- An eyebrow for a robot face, to be read from across a room. It tilts 40° either way from level, at up to 600°/s.
- Datum: the axis and outer end of a micro servo's output spline, 4.8 mm across, 21 teeth, 3 mm long, with an M2 thread down its middle.
- Two screw heads, 4 mm across, lie 8.6 mm below and 19.2 mm above the axis. Their tops are 0.7 mm behind the spline's end. The wall's face is about 1.3 mm behind that end, with an 8.4 mm hole round the spline.
- An eye ring starts 19.5 mm below the axis, and the brow must clear it at full tilt.
- The servo stalls at 0.18 N m. The brow itself should weigh next to nothing.
- Indoors, sometimes knocked by hands. Two a year, in blue.

The load is only the brow's own few grams, so it goes straight onto the spline with one M2 screw and needs no horn or link.

The teeth decide the process. They are about 0.25 mm deep, too fine for sintered powder, so I print in blue resin, face to the platform, with the socket open and clean. The socket is 2.5 mm deep, with 0.02 mm of play a side, in a hub 7.4 mm across, which turns in the wall's 8.4 mm hole with 0.5 mm to spare all round.

The bar is 48 mm long, 23 to the inner end and 25 to the outer. It is 10 mm wide inside, 11.5 at the axis and 8 at the tip, so it reads as a brow. At 40° its rounded ends come at most 17.9 mm below the axis, clear of the eye ring.

When tilted it sweeps over the lower screw head. Its underside is therefore 0.4 mm outside the spline's end, which leaves 1.1 mm. The M2 head is sunk below the 3.5 mm thick face.

The model, in FreeCAD:

```python
"""Brow."""

import math
import FreeCAD as App
import Part
from FreeCAD import Vector

CLEAR = {2: 2.4, 3: 3.4, 4: 4.5}
BROW_INNER, BROW_OUTER, BROW_T = 23, 25, 3.5
BROW_W, BROW_INNER_W, BROW_TIP_W, BROW_DISC = 11.5, 10, 8, 13
BROW_HUB_D, BROW_SOCKET, BROW_LIFT, BROW_SEAT = 7.4, 2.5, 0.4, 1.6
MICRO = {"spline": 4.8, "teeth": 21}


def polar(length, angle, start=(0, 0)):
    return (start[0] + length * math.cos(math.radians(angle)), start[1] + length * math.sin(math.radians(angle)))


def rounded(corners):
    """A polygon through (x, y, corner radius)."""
    points = [Vector(x, y, 0) for x, y, r in corners]
    starts, middles, ends = [], [], []
    for i, (x, y, r) in enumerate(corners):
        p = points[i]
        u = (points[i - 1] - p).normalize()
        v = (points[(i + 1) % len(points)] - p).normalize()
        half_angle = u.getAngle(v) / 2
        setback = r / math.tan(half_angle)
        starts.append(p + u * setback)
        middles.append(p + (u + v).normalize() * (r / math.sin(half_angle) - r))
        ends.append(p + v * setback)
    edges = []
    for i, (x, y, r) in enumerate(corners):
        edges.append(Part.LineSegment(ends[i - 1], starts[i]).toShape())
        if r:
            edges.append(Part.Arc(starts[i], middles[i], ends[i]).toShape())
    return Part.Face(Part.Wire(edges))


def serration(s, play=0):
    """The servo's output spline."""
    points = [
        Vector(*polar(s["spline"] / 2 + play - 0.25 * (k % 2), k * 180 / s["teeth"]), 0)
        for k in range(2 * s["teeth"])
    ]
    return Part.Face(Part.makePolygon(points + points[:1]))


half = [(-BROW_INNER, BROW_INNER_W / 2, 3), (0, BROW_W / 2, 0), (BROW_OUTER, BROW_TIP_W / 2, 3.5)]
bar, teeth = rounded([(x, -y, r) for x, y, r in half] + half[::-1]), serration(MICRO, 0.02)
top = BROW_LIFT + BROW_T

bar.translate(Vector(0, 0, BROW_LIFT))
brow = bar.extrude(Vector(0, 0, BROW_T))
brow = brow.makeFillet(1, [e for e in brow.Edges if e.CenterOfMass.z > top - 0.01])

disc = Part.makeCylinder(BROW_DISC / 2, BROW_T - 1.2, Vector(0, 0, BROW_LIFT))
hub = Part.makeCylinder(BROW_HUB_D / 2, BROW_LIFT + BROW_SOCKET, Vector(0, 0, -BROW_SOCKET))
brow = brow.fuse(disc).fuse(hub).removeSplitter()

brow = brow.cut(teeth.extrude(Vector(0, 0, -BROW_SOCKET)))  # 21-tooth servo spline
hole = Part.makeCylinder(CLEAR[2] / 2, top + BROW_SOCKET, Vector(0, 0, -BROW_SOCKET))
counterbore = Part.makeCylinder(2.3, top - BROW_SEAT, Vector(0, 0, BROW_SEAT))
brow = brow.cut(hole).cut(counterbore).removeSplitter()

result = brow
Part.show(result)
```
